Design the cup that holds the wearer's limb inside a forearm prosthesis. Datum: wrist centre, X to the fingers, Y to the thumb; angles run from +Y over +Z.

- Limb in its liner: 59.5 (Y) × 67 mm at X -262, centred on Y 5.3; 52.5 × 53 at X -200, centred on Y 2.8; rounded end at X -157.
- Elbow axis: X -268, Y 3, along Z. Bent to 120 degrees, the upper arm in its cuff reaches X -203, Y 30.
- Shell hollow: 67 × 74 mm at X -262, centred on Y 5.3; 64 × 61 at X -165, centred on Y -0.3. Four M3 screws at X -166 (47, 125, 235, 313 degrees) come through seats 3 mm inside that hollow and reach 4 mm past them.
- Liner lock: 32 mm across, face at X -148, Y 1.5, three M3 screws on a 12 mm radius. The liner's 14 mm end reaches X -150.
- Two muscle sensors, X -205, at 95 and 265 degrees: plate 28 × 16 × 1.6 outside, two 12 mm contact domes inside, 20 apart, on 4 mm barrels 1.8 long.

Pull is 57 N, 74 in walking. Sweat inside. Five a year.

The cup has to follow one limb, carry 74 N and stand sweat. I print it in PETG, lock boss down on a wide first-layer brim, so that no support is needed inside; only the posts need some, outside.

The wall is 2.5 mm. Under the contact domes it thins to 2, so that the 1.8 mm barrels end just short and each screw clamps the wall. A rim 1.6 wide and 1.2 high round each sensor plate holds it in place while the domes are screwed on.

Four 9 mm posts grow out to the shell's seats and take M3 inserts. Each carries under 20 N of the pull. The closed end gets a 33 mm boss for the lock, with three more inserts and a 14.4 mm bore for the liner's end.

On the +Y side the rim is cut back to about X -198, because the upper arm folds in there. The heel behind the elbow stays longer. Rim edges are rounded by 0.8 mm, as liner and skin roll over them.

The model, in FreeCAD:

```python
"""Socket. The cup for the wearer's limb, on four posts, with the seats of both electrodes in its wall and that of the liner's lock on its end."""

import math
import FreeCAD as App
import Part
from FreeCAD import Vector

FOREARM = (  # the shell's outside. Rows, here and in SOCKET: x, y from, y to, z from, z to, fullness (2 is an ellipse);
    # here also the height of the widest line and the fullness of the +Y half
    (-284, -25, 38, -40, 40, 2.2, 0, 4.5), (-262, -31.5, 42, -40, 40, 2.2, 0, 4.5), (-237, -37.5, 42.5, -40, 40, 2.2, 0, 4.5),
    (-222, -38.5, 42.5, -39.5, 39.5, 2.2, 0, 4.5), (-205, -38, 39.5, -38, 38, 2.2, 0, 3.2), (-185, -36, 36.5, -35.5, 35.5, 2.2, 0, 2.4),
    (-165, -35.5, 35, -33.5, 33.5, 2.2, 0, 2.2), (-125, -35, 32.5, -30.5, 30.5, 2.2, 0, 2.2), (-85, -34, 31, -27.5, 27.5, 2.2, 0, 2.2),
    (-50, -32.5, 30, -24.5, 24.5, 2.3, 0, 2.3), (0, -29, 28, -21, 21, 2.4, 0, 2.4))
SOCKET = (
    (-283, -25, 37, -36, 36, 2.1), (-262, -27, 37.5, -36, 36, 2.1), (-240, -27, 37.5, -35, 35, 2.1),
    (-222, -27, 37, -33, 33, 2.1), (-200, -26, 31.5, -29, 29, 2.1), (-180, -24.5, 28, -26, 26, 2), (-154, -22, 25, -23, 23, 2))
SOCKET_WALL = 2.5
SOCKET_DOME = 24
RIM_ROUND = 0.8
SOCKET_SCREW_X = -166
SOCKET_SCREW_TURNS = (47, 125, 235, 313)
SOCKET_BOSS = 6
LOCK_X = -148
LOCK = (32, 12)
LOCK_BOLTS = 12
UMBRELLA = (14, -2)
ELECTRODE_X, ELECTRODE_TURNS, ELECTRODE_RIM = -205, (95, 265), (1.6, 1.2)  # ELECTRODE_RIM: width, height round its seat
ELECTRODE = (28, 16, 1.6)
DOME = (12, 4)
DOME_BARREL = (4, 1.8)
DOME_WALL = 2
DOME_PITCH = 20
SOCKET_RIM = ((-191, 44), (-199, 29), (-211, 18), (-228, 10), (-246, 7))  # cut back clear of the upper arm at full bend
SOCKET_HEEL = ((-262, 8), (-272, 8), (-277.5, 1), (-276, -9), (-267, -22), (-259, -42))
PLAY = 0.2
LEAD_IN = 0.4
INSERT_D = 4
INSERT_L = 4


def along(rows, x):
    """The row at x, on smooth curves that pass through the given rows and never overshoot them."""
    k = min(max(sum(row[0] <= x for row in rows) - 1, 0), len(rows) - 2)
    step = rows[k + 1][0] - rows[k][0]
    t = (x - rows[k][0]) / step

    def slope(j, i):
        p, q = ((rows[m + 1][i] - rows[m][i]) / (rows[m + 1][0] - rows[m][0]) for m in (max(j - 1, 0), min(j, len(rows) - 2)))
        return 2 * p * q / (p + q) if p * q > 0 else 0

    return [(1 + 2 * t) * (1 - t) ** 2 * rows[k][i] + t * (1 - t) ** 2 * step * slope(k, i)
            + t * t * (3 - 2 * t) * rows[k + 1][i] + t * t * (t - 1) * step * slope(k + 1, i) for i in range(1, len(rows[0]))]


def oval(x, turn, y0, y1, z0, z1, full, mid=None, upper=None, inset=0.0, size=1.0):
    """The point of a section at an angle from +Y over +Z."""
    mid = (z0 + z1) / 2 if mid is None else mid
    c, s = math.cos(math.radians(turn)), math.sin(math.radians(turn))
    full = upper if upper and c > 0 else full
    r = size * (abs(c) ** full + abs(s) ** full) ** (-1 / full)
    return Vector(x, (y0 + y1) / 2 + r * c * ((y1 - y0) / 2 - inset), mid + r * s * ((z1 - mid if s > 0 else mid - z0) - inset))


def section(point, count=32):
    """The closed outline through point(angle), with its seam on the palm side."""
    points = [point(270 + 360 * k / count) for k in range(count)]
    curve = Part.BSplineCurve()
    curve.interpolate(Points=points, PeriodicFlag=True, Parameters=[float(k) for k in range(count + 1)])
    return Part.Wire([curve.toShape()])


def spread(start, end, count):
    return [start + (end - start) * k / (count - 1) for k in range(count)]


def body(rows, inset, dome):
    """The smooth solid through rows, or the room inside a wall of inset; dome rounds off the far end."""
    start, end = rows[0][0] - bool(inset), rows[-1][0] - dome
    stations = [(x, 1) for x in spread(start, end, max(2 * len(rows) + 2, round((end - start) / 7)))]
    stations += [(end + (dome - inset) * math.sin(math.radians(a)), math.cos(math.radians(a))) for a in spread(14, 82, 6)]
    sections = [section(lambda turn: oval(x, turn, *along(rows, x), inset=inset, size=size)) for x, size in stations]
    return Part.makeLoft(sections, True, False, False, 8)


def shift(x, y, z):
    return App.Placement(Vector(x, y, z), App.Rotation())


def on_skin(rows, x, turn):
    """A place on a body: Z out of its skin, X along it."""
    here, next_row = along(rows, x), along(rows, x + 0.1)
    point = oval(x, turn, *here)
    forward, around = oval(x + 0.1, turn, *next_row) - point, oval(x, turn + 0.1, *here) - point
    out = around.cross(forward).normalize()
    forward.normalize()
    return App.Placement(point, App.Rotation(forward, out.cross(forward), out, "ZXY"))


def sunk(places, depth):
    return [place * shift(0, 0, -depth) for place in places]


ELECTRODES = [on_skin(SOCKET, ELECTRODE_X, turn) for turn in ELECTRODE_TURNS]
ELECTRODE_EYES = [shift(side * DOME_PITCH / 2, 0, 0) for side in (-1, 1)]  # on an electrode
SOCKET_DOMES = sunk([place * eye for place in ELECTRODES for eye in ELECTRODE_EYES], DOME_WALL)
SOCKET_SPOTS = [on_skin(FOREARM, SOCKET_SCREW_X, turn) for turn in SOCKET_SCREW_TURNS]
LOCK_AT = App.Placement(Vector(LOCK_X, sum(SOCKET[-1][1:3]) / 2, 0), App.Rotation(Vector(0, 1, 0), 90))
LOCK_HOLES = [App.Placement(Vector(0, 0, 0), App.Rotation(Vector(0, 0, 1), turn)) * shift(LOCK_BOLTS, 0, 0)
              for turn in (60, 180, 300)]  # on the lock
LOCK_SCREWS = [LOCK_AT * place for place in LOCK_HOLES]
INSERTS = [*sunk(SOCKET_SPOTS, SOCKET_BOSS), *LOCK_SCREWS]


def bore(places, d, top, bottom):
    """A round hole or a boss, between two heights of each place."""
    return [Part.makeCylinder(d / 2, top - bottom).transformed(place.toMatrix()) for place in sunk(places, -bottom)]


def insert_holes(shape, places, depth, d=INSERT_D):
    lead_ins = [Part.makeCone(d / 2 - 0.1, d / 2 + LEAD_IN + 0.4, LEAD_IN + 0.5).transformed(place.toMatrix())
                for place in sunk(places, LEAD_IN)]
    return shape.cut(bore(places, d, 0.5, -depth)).cut(lead_ins)


def slot(place, margin):
    """The outline of an electrode with a margin all round."""
    length, width = (size + 2 * margin for size in ELECTRODE[:2])
    x, r = (length - width) / 2, width / 2
    outline = Part.Wire([
        Part.LineSegment(Vector(-x, -r, 0), Vector(x, -r, 0)).toShape(),
        Part.Arc(Vector(x, -r, 0), Vector(x + r, 0, 0), Vector(x, r, 0)).toShape(),
        Part.LineSegment(Vector(x, r, 0), Vector(-x, r, 0)).toShape(),
        Part.Arc(Vector(-x, r, 0), Vector(-x - r, 0, 0), Vector(-x, -r, 0)).toShape()])
    return outline.transformed(place.toMatrix())


def rim_edges(faces):
    """Both edges of a rim that lies against the skin."""
    return [edge for face in faces for edge in face.Edges if edge.Length > 5]


def behind_rim(front):
    """What lies behind the rim of socket or liner: this line from the crook of the elbow, then their common heel."""
    points = [Vector(x, y, 0) for x, y in (*front, *SOCKET_HEEL)]
    curve = Part.BSplineCurve()
    curve.interpolate(points)
    back = Part.makePolygon([points[-1], Vector(-300, points[-1].y, 0), Vector(-300, points[0].y, 0), points[0]])
    face = Part.Face(Part.Wire([curve.toShape(), *back.Edges]))
    return face.extrude(Vector(0, 0, 60)).fuse(face.extrude(Vector(0, 0, -60)))


socket = body(SOCKET, 0, SOCKET_DOME)
socket = socket.fuse(bore(sunk(SOCKET_SPOTS, SOCKET_BOSS), 2 * INSERT_D + 1, 0, -14))
socket = socket.fuse(bore([LOCK_AT], LOCK[0] + 1, 0, -16))
socket = socket.fuse([
    Part.Face(slot(place, PLAY + ELECTRODE_RIM[0])).extrude(place.Rotation.multVec(Vector(0, 0, DOME_WALL + ELECTRODE_RIM[1])))
    for place in sunk(ELECTRODES, DOME_WALL)])
socket = socket.cut(body(SOCKET, SOCKET_WALL, SOCKET_DOME))
socket = socket.cut(behind_rim(SOCKET_RIM))
rim = [face for face in socket.Faces if isinstance(face.Surface, Part.SurfaceOfExtrusion)]
socket = socket.makeFillet(RIM_ROUND, rim_edges(rim))
socket = insert_holes(socket, INSERTS, INSERT_L + 1)
socket = insert_holes(socket, [LOCK_AT], 16, UMBRELLA[0] + 2 * PLAY)
for seat in ELECTRODES:
    outlines = [slot(seat * shift(0, 0, height), play) for height, play in
                ((0, PLAY), (ELECTRODE_RIM[1] - LEAD_IN, PLAY), (ELECTRODE_RIM[1], PLAY + LEAD_IN))]
    socket = socket.cut(Part.makeLoft(outlines, True, True))
socket = socket.cut(bore(SOCKET_DOMES, DOME[0] + 3 * PLAY, 0, -DOME[1]))
socket = socket.cut(bore(SOCKET_DOMES, DOME_BARREL[0] + 2 * PLAY, DOME_WALL, 0))

result = socket
Part.show(result)
```
